Central housing of an electric gripper. Datum: centre of its front end, Z to the rear, X across the wide face.

- Both end pieces: 60 x 40 outline, 76.5 apart
- Front plate: 55.9 x 35.9 x 6, corners R3.95, standing 0.1 proud; four M3 on 48 x 28
- Rear cap: spigot of the same outline, 1.5 long; same screws
- Motor, 28 square on the axis, enters from the front. Its heat pads reach Y ±15.8 and need 0.3 squeeze each; they pass 10 W
- Board carrier, 33.5 x 1.6, slides in from the rear, inner face at X 14.5; its foot reaches X 25.5, Y ±9
- Cable boss on the +X face at Z 49: 16 hole, two M2.5 spaced 21.5 along Z
- Customer plates, patterns centred at Z 38.2: M3 on 48 x 31 (wide sides) and 28 x 41.5 (narrow); 3 mm dowels midway in each column
- Dry indoor use; 1,000 a year

The carrier needs a guide in each wide wall, 2 mm wide and 69 mm deep between the end recesses. A cutter can't reach that from the end, so the body is a hollow 6063 extrusion, sawn, milled and anodised. A thousand a year carries the die.

The hollow is 52 x 31 mm, which puts the wide walls at Y ±15.5 and squeezes the pads by 0.3 mm. A 0.5 mm chamfer at the front leads them in. Solid corner columns, 9 mm square, hold the end screws and the customer's mounting holes. The M3 rows differ between wide and narrow sides, so holes drilled 6.5 mm deep from both miss each other.

The front recess is 5.9 mm deep, which leaves the 6 mm plate 0.1 proud. On each wide side one dowel hole is a 4 mm slot, so spacing errors don't jam the plate. V-grooves 0.6 mm deep outline the mounting pads.

CAD program (build123d, mm):

```python
"""Body."""

import math
from build123d import *

TAP_DRILL = {2: 1.6, 2.5: 2.05, 3: 2.5}
DRILL_POINT = 140
LEAD_IN = 0.3  # chamfer of the end recesses and of the cable boss's hole
MOUTH = 0.25  # chamfer of tapped and reamed holes
WIDTH, DEPTH = 60, 40
CORNER_CHAMFER, CORNER_BLEND = 2.5, 1
BODY_H = 76.4
SEAM_GAP = 0.1  # the front plate stands proud of the body, so that the front end piece always seats on the plate
SEAM_CHAMFER = 0.25
CAVITY_X, CAVITY_Y = 26, 15.5  # half sizes of the body's hollow
COLUMN_X, COLUMN_Y = 21, 11  # where the solid corner columns begin
CAVITY_R, COLUMN_R, CAVITY_LEAD = 2.5, 1.5, 0.5  # CAVITY_LEAD takes the motor's pads in
TRACK_PLAY, TRACK_R = 0.4, 0.4  # two extruded tracks guide the board carrier
RECESS_W, RECESS_D, RECESS_R = 56, 36, 4  # seats of the front plate and of the cap's spigot
CORNER_PITCH = (48, 28)  # M3 screws of cap and front plate
CORNER_TAP, CORNER_DRILL = 6.5, 8
CAP_SPIGOT = 1.5
WIDE_COLUMNS, WIDE_ROWS = 48, 15.5
NARROW_COLUMNS, NARROW_ROWS = 28, 20.75
MOUNT_TAP, MOUNT_DRILL = 5, 6.5
MOUNT_DOWEL_D, MOUNT_DOWEL_DEPTH, MOUNT_SLOT_L = 3, 3.5, 4
GROOVE_DEPTH = 0.6  # 90 degree V
LINE_X = 10.75
PAD_INNER_X, PAD_OUTER_X, PAD_R = 15.75, 26, 3.5
PAD_LENGTH = {-1: 57, 1: 42}  # left and right pad
BOSS_H = 49
BOSS_HOLE = 16
BOSS_SCREW_PITCH = 21.5
PLATE_H = 6
CARRIER_X = 14.5
CARRIER_W = 33.5
CARRIER_WEB = 1.6


def grid(across, along):
    return [(x * across / 2, y * along / 2) for x, y in ((1, 1), (-1, 1), (-1, -1), (1, -1))]


def ring(diameter, count, first=0):
    turns = [math.radians(first + 360 * k / count) for k in range(count)]
    return [(diameter / 2 * math.cos(a), diameter / 2 * math.sin(a)) for a in turns]


def four_fold(quarter):
    """A counter-clockwise outline from the corners (x, y, radius) of its first quarter."""
    half = quarter + [(-x, y, r) for x, y, r in reversed(quarter)]
    return half + [(-x, -y, r) for x, y, r in half]


def oblong(w, h, r):
    return four_fold([(w / 2, h / 2, r)])


def hollow(growth=0):
    x, y = COLUMN_X - growth, COLUMN_Y - growth
    return four_fold([(CAVITY_X, y, CAVITY_R), (x, y, COLUMN_R), (x, CAVITY_Y, CAVITY_R)])


def tracked_hollow():
    """The body's hollow, with a track for the board carrier in each wide wall."""
    near, far, floor = CARRIER_X - TRACK_PLAY / 2, CARRIER_X + CARRIER_WEB + TRACK_PLAY / 2, (CARRIER_W + TRACK_PLAY) / 2
    track = [(far, CAVITY_Y, TRACK_R), (far, floor, TRACK_R), (near, floor, TRACK_R), (near, CAVITY_Y, TRACK_R)]
    plain = hollow()
    return plain[:3] + track + plain[3:-3] + [(x, -y, r) for x, y, r in reversed(track)] + plain[-3:]


def pad_line(side):
    """The groove round a mounting pad, about the middle of the wide face."""
    half = PAD_LENGTH[side] / 2
    return [(side * PAD_OUTER_X, half, 0), (side * PAD_INNER_X, half, PAD_R), (side * PAD_INNER_X, -half, PAD_R), (side * PAD_OUTER_X, -half, 0)]


HOUSING_OUTLINE = four_fold([(WIDTH / 2, DEPTH / 2 - CORNER_CHAMFER, CORNER_BLEND), (WIDTH / 2 - CORNER_CHAMFER, DEPTH / 2, CORNER_BLEND)])
RECESS_OUTLINE = oblong(RECESS_W, RECESS_D, RECESS_R)
CORNER_SCREWS = grid(*CORNER_PITCH)
BOSS_SCREWS = ring(BOSS_SCREW_PITCH, 2)
BOSS_TAPS = [(0, BOSS_H - BODY_H / 2 + along) for along, _ in BOSS_SCREWS]
WIDE_TAPS, NARROW_TAPS = grid(WIDE_COLUMNS, 2 * WIDE_ROWS), grid(NARROW_COLUMNS, 2 * NARROW_ROWS)
NARROW_DOWELS = [(s * NARROW_COLUMNS / 2, 0) for s in (-1, 1)]
WIDE_FACES = [Plane((0, s * DEPTH / 2, BODY_H / 2), (1, 0, 0), (0, s, 0)) for s in (-1, 1)]
NARROW_FACES = [Plane((s * WIDTH / 2, 0, BODY_H / 2), (0, 1, 0), (s, 0, 0)) for s in (-1, 1)]


def sketch_of(corners):
    with BuildSketch() as outline:
        Polygon(*[(x, y) for x, y, _ in corners], align=None)
        for x, y, r in corners:
            if r:
                fillet(outline.vertices().sort_by_distance((x, y, 0))[0], r)
    return outline.sketch


def half_section(*points):
    """A section (radius, z) to revolve about Z."""
    with BuildSketch(Plane.XZ) as section:
        Polygon(*points, align=None)
    return section.sketch


def top(z):
    return Plane.XY.offset(z)


def underside(z):
    """A face that looks down; the patterns laid on it are symmetric in y."""
    return Plane((0, 0, z), (1, 0, 0), (0, 0, -1))


def holes(face, spots, steps, mouth=0, point=False):
    """Cutters for stepped holes, (diameter, depth) from the face inward; a blind one may end in the drill's point."""
    points, above = [(0, 0)], 0
    for d, depth in steps:
        points += [(d / 2 + mouth, 0), (d / 2, -mouth)] if mouth and not above else [(d / 2, -above)]
        points.append((d / 2, -depth))
        above = depth
    points.append((0, -above - point * steps[-1][0] / 2 / math.tan(math.radians(DRILL_POINT / 2))))
    with BuildPart() as cutter:
        revolve(half_section(*points), Axis.Z)
    return [face * Pos(x, y) * cutter.part for x, y in spots]


def tapped(face, spots, d, thread, drilled=None):
    steps = [(d, thread), (TAP_DRILL[d], drilled)] if drilled else [(d, thread)]
    return holes(face, spots, steps, MOUTH, point=bool(drilled))


def rim(part, z):
    return part.faces().filter_by(Plane.XY).filter_by_position(Axis.Z, z - 0.01, z + 0.01).sort_by(SortBy.AREA)[-1].outer_wire().edges()


def v_groove(corners):
    """What a pointed 90 degree cutter takes along a line that lies on z = 0."""
    points = [(x, y) for x, y, _ in corners]
    with BuildPart() as groove:
        with BuildLine() as path:
            FilletPolyline(*points, radius=corners[1][2]) if len(points) > 2 else Line(*points)
        with BuildSketch(Plane(path.line @ 0, x_dir=(0, 0, 1), z_dir=path.line % 0)):
            Polygon((-GROOVE_DEPTH, 0), (GROOVE_DEPTH, -2 * GROOVE_DEPTH), (GROOVE_DEPTH, 2 * GROOVE_DEPTH), align=None)
        sweep()
        for end, way in ((0, 1), (1, -1)):  # round ends
            place = Plane(path.line @ end, x_dir=(path.line % end).rotate(Axis.Z, 90 * way), z_dir=(0, 0, 1))
            revolve(place * half_section((0, -GROOVE_DEPTH), (2 * GROOVE_DEPTH, GROOVE_DEPTH), (0, GROOVE_DEPTH)), Axis(place.origin, (0, 0, 1)), 180)
    return groove.part


with BuildPart() as body:
    extrude(sketch_of(HOUSING_OUTLINE), BODY_H)
    chamfer(rim(body, 0) + rim(body, BODY_H), SEAM_CHAMFER)
    for face, depth in ((underside(0), PLATE_H - SEAM_GAP), (top(BODY_H), CAP_SPIGOT)):
        extrude(face * sketch_of(RECESS_OUTLINE), -depth, mode=Mode.SUBTRACT)
        add(tapped(face.offset(-depth), CORNER_SCREWS, 3, CORNER_TAP, CORNER_DRILL), mode=Mode.SUBTRACT)
    ends = body.faces().filter_by(Plane.XY).group_by(Axis.Z)
    chamfer([e for f in ends[0] + ends[-1] for e in f.inner_wires()[0].edges()], LEAD_IN)
    extrude(sketch_of(hollow()), BODY_H, mode=Mode.SUBTRACT)
    seat = body.faces().filter_by(Plane.XY).group_by(Axis.Z)[1][0]
    chamfer(seat.inner_wires().sort_by(SortBy.LENGTH)[-1].edges(), CAVITY_LEAD)
    extrude(sketch_of(tracked_hollow()), BODY_H, mode=Mode.SUBTRACT)
    for face in WIDE_FACES:
        lines = [[(s * LINE_X, -BODY_H / 2, 0), (s * LINE_X, BODY_H / 2, 0)] for s in (-1, 1)]
        add([face * v_groove(line) for line in (*lines, pad_line(-1), pad_line(1))], mode=Mode.SUBTRACT)
        add(tapped(face, WIDE_TAPS, 3, MOUNT_TAP, MOUNT_DRILL), mode=Mode.SUBTRACT)
        add(holes(face, [(WIDE_COLUMNS / 2, 0)], [(MOUNT_DOWEL_D, MOUNT_DOWEL_DEPTH)], MOUTH, point=True), mode=Mode.SUBTRACT)
        with BuildSketch(face), Locations((-WIDE_COLUMNS / 2, 0)):
            SlotOverall(MOUNT_SLOT_L, MOUNT_DOWEL_D)
        extrude(amount=-MOUNT_DOWEL_DEPTH, mode=Mode.SUBTRACT)
    for face in NARROW_FACES:
        add(tapped(face, NARROW_TAPS, 3, MOUNT_TAP, MOUNT_DRILL), mode=Mode.SUBTRACT)
        add(holes(face, NARROW_DOWELS, [(MOUNT_DOWEL_D, MOUNT_DOWEL_DEPTH)], MOUTH, point=True), mode=Mode.SUBTRACT)
    add(holes(NARROW_FACES[1], [(0, BOSS_H - BODY_H / 2)], [(BOSS_HOLE, WIDTH / 2 - CAVITY_X)], LEAD_IN), mode=Mode.SUBTRACT)
    add(tapped(NARROW_FACES[1], BOSS_TAPS, 2.5, WIDTH / 2 - CAVITY_X), mode=Mode.SUBTRACT)

result = body.part
```
